Needed: the tread for the driven wheels of a 10 kg robotic mower that climbs 17° on damp grass. 60,000 a year, two per mower.

Datum: the wheel's axis and its inner face.
- Rigid rim from 2.4 to 44.2 mm, 185.6 mm across at its inner edge and 184.6 mm at its outer. The outer face is free down to a step of 171 mm diameter.
- Thirteen keys run along the rim from 2.4 to 40 mm. They are 0.9 mm high and 2.4 to 3.4 mm wide.
- The axle is 106 mm above the ground.
- A guard ahead of the wheel can come within 110 mm of the axis.
- Width at most 50 mm.
- Peak torque 4.5 Nm; up to 100 N on one wheel; 30 rpm.
- It goes on from the outside without glue, and must not creep or walk off.
- Sun, mud and stones.

Grip on wet grass needs studs that dig in, and fitting without glue needs stretch. TPE gives both and can be injection moulded.

The band is 47 mm wide and only 2 to 3 mm thick. Thirteen edge lugs and two rows of thirteen studs stand 11 mm proud, up to the 106 mm radius. One row is set off by half a pitch, so a stud or lug meets the ground every 13.8° and the wheel rolls evenly.

Grooves inside take the rim's keys. At 4.5 Nm each key carries 4.5 / 0.093 / 13 = 3.7 N. A side wall bears on the rim's outer face, and a 0.8 mm bead drops behind its inner edge. Fitting stretches the bead by 1 %, and gaps in it let the keys pass.

A cone is hollowed under every stud and lug, so that they sink less. Above it 106 - 98.3 = 7.7 mm of solid TPE stays, about three times the band's thickness, so the tips can still sink a little. That doesn't harm the grip. Four slides form the tread, and the soft tyre is stripped off its core.

CAD program (FreeCAD, mm):

```python
"""Tyre. A band with studs. It is pulled over the rim's keys until its bead drops behind the rim."""

import math
import FreeCAD as App
import Part
from FreeCAD import Vector

WALL = 3
DRAFT = math.tan(math.radians(0.75))
COVE = WALL / 2
TYRE_W = 47
LUG_R, TYRE_R, RIM_R, RIM_EDGE = 106, 95, 92.8, 2.4
LUGS, LUG_PHASE, STUD_ROWS, LUG_ROW = 13, 79, (8, 25), 39.5
DIMPLE = (91, 5, 1.6, 98.3)  # where it starts, its radius there and at its tip, and where it ends
BEAD_R = 92
RADIAL = App.Placement(Vector(), App.Rotation(Vector(1, 1, 1), 120)).toMatrix()  # of a wheel: across the tread as (round, along the axle), height outward


def rect(x0, x1, y0, y1):
    return [(x0, y0), (x1, y0), (x1, y1), (x0, y1)]


def outline(corners, z=0):
    """A closed wire through corners (x, y, radius)."""
    points = [Vector(c[0], c[1], z) for c in corners]
    runs = []
    for k, corner in enumerate(corners):
        p = points[k]
        if len(corner) < 3:
            runs.append([p])
            continue
        u = (p - points[k - 1]).normalize()
        v = (points[(k + 1) % len(points)] - p).normalize()
        r = corner[2]
        leg = r * math.tan(u.getAngle(v) / 2)
        runs.append([p - u * leg, p + (v - u).normalize() * (math.hypot(r, leg) - r), p + v * leg])
    edges = []
    for run, after in zip(runs, runs[1:] + runs[:1]):
        if len(run) > 1:
            edges.append(Part.Arc(*run).toShape())
        edges.append(Part.LineSegment(run[-1], after[0]).toShape())
    return Part.Wire(edges)


def drafted(x0, x1, y0, y1, root, tip):
    """A rib or pad with the outline at its tip, thicker toward its root."""
    d = abs(tip - root) * DRAFT
    return Part.makeLoft([outline(rect(x0 - d, x1 + d, y0 - d, y1 + d), root), outline(rect(x0, x1, y0, y1), tip)], True, True)


def turned(profile):
    """A profile of (r, z) corners revolved about z."""
    face = Part.Face(outline(profile))
    face.rotate(Vector(0, 0, 0), Vector(1, 0, 0), 90)
    return face.revolve(Vector(0, 0, 0), Vector(0, 0, 1), 360)


def around(shape, count, first=0):
    return [shape.rotated(Vector(0, 0, 0), Vector(0, 0, 1), first + 360 * k / count) for k in range(count)]


RIM_OUTSIDE = [(85.3, 46.5), (85.4, 44.2, COVE), (RIM_R - 0.5, 44.2, WALL), (RIM_R, RIM_EDGE)]


def tyre_keys():
    return around(drafted(RIM_R - 1.5, RIM_R + 0.4, -1.2, 1.2, RIM_EDGE, 40), LUGS, LUG_PHASE + 90 / LUGS)


def tread_rows(profile, rows):
    """A cone at every pitch of each row; the rows are staggered."""
    cone = turned(profile).transformed(RADIAL)
    copies = []
    for k, row in enumerate(rows):
        copies += around(cone.translated(Vector(0, 0, row)), LUGS, LUG_PHASE + k % 2 * 180 / LUGS)
    return copies


def tyre_tread():
    """Edge lugs and two rows of studs."""
    root = TYRE_R - 1.5
    stud = [(0, root), (7, root), (4.6, LUG_R, 0.8), (0, LUG_R)]
    sections = [
        outline([(-w, z, w - 0.6), (w, z, w - 0.6), (w, TYRE_W, 0.5), (-w, TYRE_W, 0.5)], r)
        for w, z, r in ((7, 34, root), (4.6, 37, LUG_R - 0.1))
    ]
    lug = Part.makeLoft(sections, True, True).transformed(RADIAL)
    return around(lug, LUGS, LUG_PHASE) + tread_rows(stud, STUD_ROWS)


def tyre_dimples():
    """A low cone under each stud and lug. The tread's slides pass over the cones of the core, even at 45 degrees."""
    root, foot, tip, top = DIMPLE
    return tread_rows([(0, root), (foot, root), (tip, top, 0.6), (0, top)], (*STUD_ROWS, LUG_ROW))


tyre = turned(RIM_OUTSIDE + [(RIM_R - 0.8, RIM_EDGE), (RIM_R - 0.1, 0), (TYRE_R, 0, 1), (TYRE_R, TYRE_W, 1), (87, TYRE_W), (87, 46.5)])
tyre = tyre.multiFuse(tyre_tread()).removeSplitter()

groove = turned(rect(BEAD_R, BEAD_R + 0.8, TYRE_W - 0.4, TYRE_W))
tyre = tyre.cut(groove)

notch = Part.makeBox(2.4, 3.4, RIM_EDGE, Vector(RIM_R - 1.5, -1.7, 0))
tyre = tyre.cut(tyre_dimples() + tyre_keys() + around(notch, LUGS, LUG_PHASE + 90 / LUGS))

result = tyre.removeSplitter()
Part.show(result)
```
